This is the cover of a toy quadcopter, 100,000 a year. Origin on the ring's axle, x along it, y to the nose, z up, mm.

It closes over a frame 27.7 wide, y -21.9 to 21.7, rim z -9.05, whose cheeks rise to z 0 round the axle. There you share two hexagonal hub necks, 5 across flats, running 1.45 inward from x 21.9 and -16.5. Each ends in a round flange, 6.6 across and 0.9 thick, inside the wall. Four arms, 4.7 wide, tops z -1.7, leave at 30° to the axle toward (±26, ±24.5). Screws 1.4 x 8 come up at (±10.6, ±13.3) from z -7.2, through arm eyes that end at z -2.8.

Inside, keep a 6 mm motor (axis y 11.9, z -1.3, rear x -7.2) and a pawl (y -8.3, z -0.5, outer face x 15.8) from sliding off. Hold the top of a spring, bore 1.7, at (14.9, -10.75), z 4. Clear a gear of radius 5.6 at x 13, a clutch spring of radius 3 round the axle from x 8.9 to 12.4, and the motor's cradle, radius 4.1, from x -1.9 to 6.

A button, 3.5 x 2, passes the tail at z -3.6. The battery's catch hooks behind the tail's lower edge. Over the cover, propellers sweep above z 8.2, near the axle above 9.5.

A 1 mm ABS skin keeps the cover light. Its sides lean 3 degrees, so they leave the mould easily, and only the button's window needs a slide.

The shell is low over most of its area and bulges where something needs room: a hump over the gear and a round turret over the pawl. Two raised pads stop at z 7.2, under the blades. The right one gives room to the motor's cradle, whose top at z 2.8 would otherwise foul the low roof by 0.1 mm; the left one matches it. The shallow panel groove does no mechanical work.

Notches fit the arms with 0.05 mm each side at the top, and about 0.2 mm at the skirt. Between the rear right arm's notch and the cheek's, the skirt would be a tongue 1 mm thick, about 1.1 mm wide at its root and 6.5 mm long. At 40 MPa it would bear only 1.1 x 1² / 6 x 40 / 6.5 = 1.1 N at its tip, and break off in handling. So the two notches run together there below z -2.5, which leaves a gap of about 1.6 mm beside the arm. Four 3.2 mm bosses start on the arm eyes at z -2.8, so each screw reaches 3.6 mm into the plastic and clamps the arm as well. The two front bosses run on up into the pads. With pilot holes that end at z 1.4, like the rear ones, they would be solid above: over 3 mm thick on a 1 mm skin, so the pads would show sink marks and cool slowly. So the front holes run on to z 5, which leaves at least 1 mm of plastic round them and 2.2 mm above, where a slight sink may remain. Their core pins are slender, 7.8 mm long and 1.1 mm thick, so the gate must lie well away from them.

The loose pieces are held by the act of closing. One rib stands about 0.2 mm behind the motor and another about 0.2 mm outside the pawl. A cone 1.2 mm high enters the spring's bore and centres it, since nobody can reach it by then. The skirt runs down to z -9 at the tail and gives the battery's catch its edge.

The part in build123d (millimetres):

```python
"""Upper shell."""

import functools
import math
from build123d import *

ROTOR_X, ROTOR_Y = 26, 24.5
WALL, DRAFT, PLAY = 1.0, 1.5, 0.05
SHUT_OFF = 3
INSIDE_R = WALL / 2
SCREW_PILOT = 1.1
SCREW_X, SCREW_Y, SCREW_SEAT, BOSS_D = 10.6, 13.3, -7.2, 3.2
SHELL_SCREW_L = 8
TIP_ROOM = 0.6
FRONT_PILOT_END = 5  # the front pilots run on past their screws, so that the bosses aren't solid in the pads
BODY_W, BODY_L, BODY_Y, BODY_CORNER, BODY_LEAN = 30, 46.6, -0.5, 5, 3
SKIRT_Z = -9
CROWN_Z, CROWN_Y, CROWN_R, SHOULDER_R = 5.2, 0.7, 58, 3.5
PAD_X, PAD_EDGE = 7.3, 0.8
PAD_ROWS = [(1, 10.4, -0.4, 19.2, 2.2, 4.9), (7.2, 9.5, 1, 13.9, 1.6, 1.4)]  # z, width, rear y, front y, rear and front corner
PAD_ROOM = [(0, 8.5, 0.4, 18.7, 1.3, 4), (6.2, 7.6, 1.8, 13.4, 0.8, 1.1)]
HUMP_X = (10.6, 21.6)
HUMP_R = 7
HUMP_Z = 1.8
HUMP_EDGE = 0.8
TURRET_AT, TURRET_R, TURRET_TOP, TURRET_EDGE = (16, -8.6), 5.2, 5, 1
NOSE_X, NOSE_R = (-16.2, -8), 4.5  # the round boss under the left hub
CHEEKS = [(-1, -NOSE_R, NOSE_R), (1, -13.5, HUMP_R)]  # side, from y, to y: where the frame rises to the axle
PANEL_FRONT, PANEL_CORNER, PANEL_REAR, PANEL_END_Z = -5, (6.8, -6.9), (9.5, -24.5), -2
SEAM_W, SEAM_DEPTH = 0.45, 0.2
WINDOW_W, WINDOW_H, WINDOW_Z = 3.7, 2.2, -3.6
TAIL_Y = BODY_Y - BODY_L / 2
HUB_NECK = 5
HUB_NECK_L = 1.45
LAND_T, HUMP_LAND_R, NOSE_LAND_R = 0.25, 5.3, 4.2  # the round lands on which the hubs stand
ARM_ANGLE, ARM_W, ARM_TOP, ARM_SPLIT, ARM_L, ARM_LEAN = 30, 4.7, -1.7, -2.5, 15.7, 0.7
EYE_T = 2.6
SPIN_L = 12
MODULE = 0.3
MESH_IN = 0.05  # the second stage's axes stand this much closer, for the load pushes its gears apart through their play
PINION_TEETH, WHEEL_TEETH, STEP_TEETH, OUTPUT_TEETH = 8, 30, 9, 36
STEP_ANGLE, MOTOR_ANGLE = -20, 10
PLATE_X = (4.8, 6)
OUTPUT_X = (12.4, 13.6)
PAWL_AT = (-8.3, -0.5)
PAWL_X = (14, 15.8)
PAWL_R = 1.4
PAWL_TAIL_V = (-1, 0.5)
SPRING_U = -2.45
PEG_D = 1.74
CONE_H = 1.2
CLUTCH_ROOM = 3.3
BOARD_Z = -6.2
BOARD_T = 0.8
BOARD_TOP = BOARD_Z + BOARD_T
EYE_TOP = BOARD_TOP + EYE_T


def polar(radius, angle, origin=(0, 0)):
    return origin[0] + radius * math.cos(math.radians(angle)), origin[1] + radius * math.sin(math.radians(angle))


def lean(height, angle=DRAFT):
    return height * math.tan(math.radians(angle))


def span(u0, u1, v0, v1, mode=Mode.ADD):
    """A rectangle between its edges, in the open sketch."""
    with Locations(((u0 + u1) / 2, (v0 + v1) / 2)):
        Rectangle(abs(u1 - u0), abs(v1 - v0), mode=mode)


def wedge(x0, x1, y0, y1, z0, z1, angle=DRAFT):
    """A drafted box: x0 to x1 and y0 to y1 at z0, narrowing toward z1."""
    less = 2 * lean(abs(z1 - z0), angle)
    with BuildPart() as box:
        for z, shrink in ((z0, 0), (z1, less)):
            with BuildSketch(Plane.XY.offset(z)), Locations(((x0 + x1) / 2, (y0 + y1) / 2)):
                Rectangle(abs(x1 - x0) - shrink, abs(y1 - y0) - shrink)
        loft(ruled=True)
    return box.part


def post(x, y, d, z0, z1, angle=0.0):
    """A round post or hole of diameter d at z0, narrowing toward z1."""
    plane = Plane((x, y, z0), x_dir=(1, 0, 0), z_dir=(0, 0, z1 - z0))
    height = abs(z1 - z0)
    return Solid.make_cone(d / 2, d / 2 - lean(height, angle), height, plane) if angle else Solid.make_cylinder(d / 2, height, plane)


def lead_in(x, y, d, z, way, size=0.2):
    """The chamfer at the mouth z of a hole that runs on toward way."""
    return post(x, y, d + 2 * size, z, z + way * (size + d / 8), 45)


def rounded_plan(z, x, width, y0, y1, rear, front):
    with BuildSketch(Plane.XY.offset(z)) as plan:
        span(x - width / 2, x + width / 2, y0, y1)
        fillet(plan.vertices().group_by(Axis.Y)[-1], front)
        if rear:
            fillet(plan.vertices().group_by(Axis.Y)[0], rear)
    return plan.sketch


STEP_AT = polar(MODULE * (STEP_TEETH + OUTPUT_TEETH) / 2 - MESH_IN, STEP_ANGLE)
MOTOR_AT = polar(MODULE * (PINION_TEETH + WHEEL_TEETH) / 2, MOTOR_ANGLE, STEP_AT)
SPRING_AT = (sum(PAWL_X) / 2, PAWL_AT[0] + SPRING_U)
SPRING_Z = (PAWL_AT[1] + PAWL_TAIL_V[1], TURRET_TOP - WALL)
CORNERS = [(1, 1), (-1, 1), (-1, -1), (1, -1)]  # front right, front left, rear left, rear right
SCREWS = [(a * SCREW_X, b * SCREW_Y) for a, b in CORNERS]
ARM_TURNS = [ARM_ANGLE, 180 - ARM_ANGLE, 180 + ARM_ANGLE, -ARM_ANGLE]
ARMS = [Location((a * ROTOR_X, b * ROTOR_Y, 0), (0, 0, turn)) for (a, b), turn in zip(CORNERS, ARM_TURNS)]
HUBS = [Location((HUMP_X[1] + LAND_T + PLAY, 0, 0)), Location((NOSE_X[0] - LAND_T - PLAY, 0, 0), (0, 0, 180))]


@functools.cache
def canopy(inset):
    """The crowned body, inset from its skin; an inset one runs on below the skirt."""
    below = 1 if inset else 0
    grow = lean(below, BODY_LEAN) - inset
    with BuildPart() as body:
        with BuildSketch(Plane.XY.offset(SKIRT_Z - below)), Locations((0, BODY_Y)):
            RectangleRounded(BODY_W + 2 * grow, BODY_L + 2 * grow, BODY_CORNER + grow)
        extrude(amount=CROWN_Z - SKIRT_Z + 3, taper=BODY_LEAN)
        with Locations((0, CROWN_Y, CROWN_Z - CROWN_R)):
            Sphere(CROWN_R - inset, rotation=(0, 90, 0), mode=Mode.INTERSECT)
        fillet(body.faces().filter_by(GeomType.SPHERE)[0].edges(), SHOULDER_R - inset)
    return body.part


def pad(side, rows, edge=0.0):
    with BuildPart() as body:
        loft([rounded_plan(z, side * PAD_X, *sizes) for z, *sizes in rows], ruled=True)
        if edge:
            fillet(body.faces().sort_by(Axis.Z)[-1].edges(), edge)
    return body.part


def barrel(xs, radius, centre, way, inset, edge=0.0):
    """An arch along the axle that stands on z = 0 (way 1) or hangs from it (way -1); an inset one runs on past z = 0."""
    radius, past = radius - inset, -way * bool(inset)
    x0, x1, reach = xs[0] + inset, xs[1] - inset, abs(centre) + radius + 1
    with BuildPart() as body:
        with BuildSketch(Plane.YZ.offset(x0 - 1)):
            with Locations((0, centre)):
                Circle(radius)
            span(-2 * radius, 2 * radius, centre, centre - 2 * way * radius, Mode.SUBTRACT)
            if centre != past:
                span(-radius, radius, past, centre)
        extrude(amount=x1 - x0 + 2)
        with BuildSketch(Plane.XZ):
            Polygon(*[(x0 - lean(2), -2 * way), (x1 + lean(2), -2 * way), (x1 - lean(reach), way * reach), (x0 + lean(reach), way * reach)][::way], align=None)
        extrude(amount=2 * radius, both=True, mode=Mode.INTERSECT)
        if edge:
            ends = [f for f in body.faces() if abs(f.normal_at().X) > 0.9]
            fillet([e for f in ends for e in f.edges() if abs(e.center().Z - past) > 0.1], edge)
    return body.part


def turret(end, inset, edge=0.0):
    """The round housing of the pawl, from the axle's level to end."""
    way = 1 if end > 0 else -1
    with BuildPart() as body:
        add(post(*TURRET_AT, 2 * (TURRET_R - inset), -way * bool(inset), end - way * inset, 1))
        if edge:
            fillet(body.faces().sort_by(Axis.Z)[-(way > 0)].edges(), edge)
    return body.part


def hub_lands(way):
    return [barrel((HUMP_X[1] - WALL, HUMP_X[1] + LAND_T), HUMP_LAND_R, 0, way, 0), barrel((NOSE_X[0] - LAND_T, NOSE_X[0] + WALL), NOSE_LAND_R, 0, way, 0)]


@functools.cache
def shell_skin():
    with BuildPart() as skin:
        add(canopy(0))
        add(pad(-1, PAD_ROWS, PAD_EDGE))
        add(pad(1, PAD_ROWS, PAD_EDGE))
        add(barrel(HUMP_X, HUMP_R, HUMP_Z, 1, 0, HUMP_EDGE))
        add(turret(TURRET_TOP, 0, TURRET_EDGE))
        add(barrel(NOSE_X, NOSE_R, 0, 1, 0))
        add(hub_lands(1))
    return skin.part


@functools.cache
def shell_room():
    with BuildPart() as room:
        add(canopy(WALL))
        add(pad(-1, PAD_ROOM, INSIDE_R))
        add(pad(1, PAD_ROOM, INSIDE_R))
        add(barrel(HUMP_X, HUMP_R, HUMP_Z, 1, WALL, INSIDE_R))
        add(Pos(2, 0) * pad(1, PAD_ROOM, INSIDE_R) & barrel((PAD_X, HUMP_X[1]), HUMP_R, HUMP_Z, 1, WALL))  # no fin between the pad's room and the hump's
        add(turret(TURRET_TOP, WALL, INSIDE_R))
        add(barrel(NOSE_X, NOSE_R, 0, 1, WALL))
        add(barrel((PAD_X, OUTPUT_X[1]), CLUTCH_ROOM + WALL, 0, 1, WALL))  # clears the clutch spring
    return room.part


def hub_seats():
    """The hexagons in which shell and frame hold the hubs' necks."""
    with BuildPart() as seats:
        for place in HUBS:
            with BuildSketch(Plane(place * Plane.YZ.location)):
                RegularPolygon(HUB_NECK / 2 + PLAY, 6, major_radius=False)
            extrude(amount=HUB_NECK_L + 0.5, both=True)
    return seats.solids()


def arm_notches():
    """Openings in the skirt for the four arms."""
    half, top, low = ARM_W / 2 + PLAY, ARM_TOP + 0.02, SKIRT_Z - 1
    with BuildPart() as notch:
        with BuildSketch(Plane.YZ.offset(-ARM_L - 1.5)) as gate:
            Polygon((-half - lean(top - low, ARM_LEAN), low), (half + lean(top - low, ARM_LEAN), low), (half, top), (-half, top), align=None)
            fillet(gate.vertices().group_by(Axis.Y)[-1], ARM_TOP - ARM_SPLIT)
        extrude(amount=8)
    return [place * notch.part for place in ARMS]


def cheek_notches():
    """Openings in the skirt for the frame's two cheeks and its half of the turret."""
    low = SKIRT_Z - 1
    grow = lean(-low, SHUT_OFF) + PLAY
    cheeks = [wedge(side * (BODY_W / 2 - 3), side * (HUMP_X[1] + 2), y0 - grow, y1 + grow, low, 0, SHUT_OFF) for side, y0, y1 in CHEEKS]
    rear = CHEEKS[1][1]
    link = wedge(BODY_W / 2 - 3, BODY_W / 2 + 1, rear - 3, rear + 1, low, ARM_SPLIT, SHUT_OFF)  # joins the right cheek's notch to the rear arm's: no weak tongue between them
    return [*cheeks, link, post(*TURRET_AT, 2 * (TURRET_R + grow), low, 0, SHUT_OFF)]


def button_window(length=3):
    with BuildPart() as window:
        with BuildSketch(Plane.XZ.offset(-TAIL_Y - 2)), Locations((0, WINDOW_Z)):
            RectangleRounded(WINDOW_W, WINDOW_H, 0.3)
        extrude(amount=length)
    return window.part


def panel_seam():
    def panel(grow):
        (x, y), (rear_x, rear_y) = PANEL_CORNER, PANEL_REAR
        with BuildSketch(Plane.XY.offset(PANEL_END_Z)) as plan:
            with BuildLine():
                Polyline((x + grow, y + grow * 0.6), (rear_x + grow, rear_y), (-rear_x - grow, rear_y), (-x - grow, y + grow * 0.6))
                ThreePointArc((-x - grow, y + grow * 0.6), (0, PANEL_FRONT + grow), (x + grow, y + grow * 0.6))
            make_face()
        return plan.sketch

    with BuildPart() as seam:
        extrude(panel(SEAM_W / 2), CROWN_Z - PANEL_END_Z + 1, dir=(0, 0, 1))
        extrude(panel(-SEAM_W / 2), CROWN_Z - PANEL_END_Z + 1, dir=(0, 0, 1), mode=Mode.SUBTRACT)
        add(canopy(SEAM_DEPTH), mode=Mode.SUBTRACT)
    return seam.part


@functools.cache
def make_upper_shell():
    with BuildPart() as inside:
        for x, y in SCREWS:
            add(post(x, y, BOSS_D, EYE_TOP, CROWN_Z + 2, -0.6))
        add(wedge(-SCREW_X, PLATE_X[0] - SPIN_L - 0.1, SCREW_Y - 0.6, SCREW_Y + 0.6, CROWN_Z + 2, MOTOR_AT[1] - 1, 0.6))  # keeps the hoop motor in its seat
        add(shell_room(), mode=Mode.INTERSECT)
        add(post(*SPRING_AT, PEG_D - 0.2, SPRING_Z[1], SPRING_Z[1] - CONE_H, 22))  # a cone finds the pawl spring as the shell closes
        add(wedge(PAWL_X[1] + 0.15, PAWL_X[1] + 1.15, PAWL_AT[0] - PAWL_R, PAWL_AT[0] + PAWL_R, SPRING_Z[1], PAWL_AT[1] - 0.8, 0.6))  # keeps the pawl on its pin
    with BuildPart() as shell:
        add(shell_skin())
        add(shell_room(), mode=Mode.SUBTRACT)
        for opening in arm_notches() + cheek_notches() + hub_seats():
            add(opening, mode=Mode.SUBTRACT)
        add(inside.part)
        for x, y in SCREWS:
            end = FRONT_PILOT_END if y > 0 else SCREW_SEAT + SHELL_SCREW_L + TIP_ROOM  # the roof is low over the rear ones
            add(post(x, y, SCREW_PILOT, EYE_TOP, end), mode=Mode.SUBTRACT)
            add(lead_in(x, y, SCREW_PILOT, EYE_TOP, 1), mode=Mode.SUBTRACT)
        add(button_window(), mode=Mode.SUBTRACT)
        add(panel_seam(), mode=Mode.SUBTRACT)
    return shell.part


result = make_upper_shell()
```
